Our thrusters drive through a closed wall. A magnet turns inside a dry cup, and your part carries the ring magnet outside it and turns the propeller shaft, flooded with sea water, at about 6,000 rpm.

All heights are from the cup's closed end, positive toward the propeller.

- Cup: 16.1 mm outside, with a flange at −12.9.
- Inner magnet: −11.9 to −2.9. Yours is 22 × 18 × 8 mm, bonded, and must face it. Its open faces get potted.
- Housing: bore 25.5 up to +3.6, then a recess of 11 mm.
- Shaft: 4 mm, knurled at its end, which lies at +1.9.
- Bush: a 6 mm wide face at +6.85, which takes 5.5 N of thrust when running astern.

The coupling slips at 0.125 N m. 400 a year, four to a vehicle.

Running wet, with a pressed steel shaft and a bonded magnet, the part is full of crevices where aluminium would corrode. Titanium grade 2 resists that. It is also little more than half the weight of stainless steel, so less energy goes into the blades when they strike something.

The bell is 24 mm outside, 0.75 clear of the housing. The magnet sits in a 22.1 mm seat with 0.1 mm for adhesive, behind a 0.95 mm wall. The seat is 9 deep for an 8 mm magnet, and the last millimetre takes potting. Above it the bore narrows to 17, which gives the magnet a shoulder and clears the cup by 0.45.

A 9 mm boss runs into the recess and ends 0.2 short of the bush. Astern thrust then lies on a plain ring: 5.5 N over about 12 mm² is 0.5 MPa.

The shaft is pressed 4.75 deep on to a floor, which sets its length without a gauge. A 2 mm hole through that floor lets a punch drive it out again. Seat and outside are turned in one chucking for balance.

The part in CadQuery (millimetres):

```python
"""Rotor bell. The shaft is pressed in until it stands on the floor of its seat.

z points toward the propeller; the cup's closed end, from which the brief counts, lies at z = -3.1.
"""

import cadquery as cq

MAGNET_Z = -15
OUTER_MAGNET_Z, OUTER_MAGNET_L, OUTER_MAGNET = -14, 8, (18, 22)
BOND = 0.1  # play of a bonded seat
BELL_D, BELL_ROOM, BELL_FLOOR, BELL_TOP, BELL_BOSS, BELL_END, BELL_VENT = 24, 17, -2, -0.5, 9, 3.55, 2
SHAFT_D = 4
SHAFT_FOOT = -1.2

seat, top = (OUTER_MAGNET[1] + BOND) / 2, OUTER_MAGNET_Z + OUTER_MAGNET_L
bell = (
    cq.Workplane("XZ")
    .polyline([
        (seat + 0.3, MAGNET_Z), (BELL_D / 2, MAGNET_Z), (BELL_D / 2, BELL_TOP),
        (BELL_BOSS / 2, BELL_TOP), (BELL_BOSS / 2, BELL_END), (0, BELL_END),
        (0, BELL_FLOOR), (BELL_ROOM / 2, BELL_FLOOR), (BELL_ROOM / 2, top),
        (seat, top), (seat, MAGNET_Z + 0.3),
    ])
    .close()
    .revolve(360, (0, 0), (0, 1))
    .faces(">Z").workplane(origin=(0, 0, BELL_END))
    .cskHole(SHAFT_D, SHAFT_D + 0.6, 90, depth=BELL_END - SHAFT_FOOT)
    .faces(">Z").workplane(origin=(0, 0, BELL_END))
    .hole(BELL_VENT)
)

result = bell
```
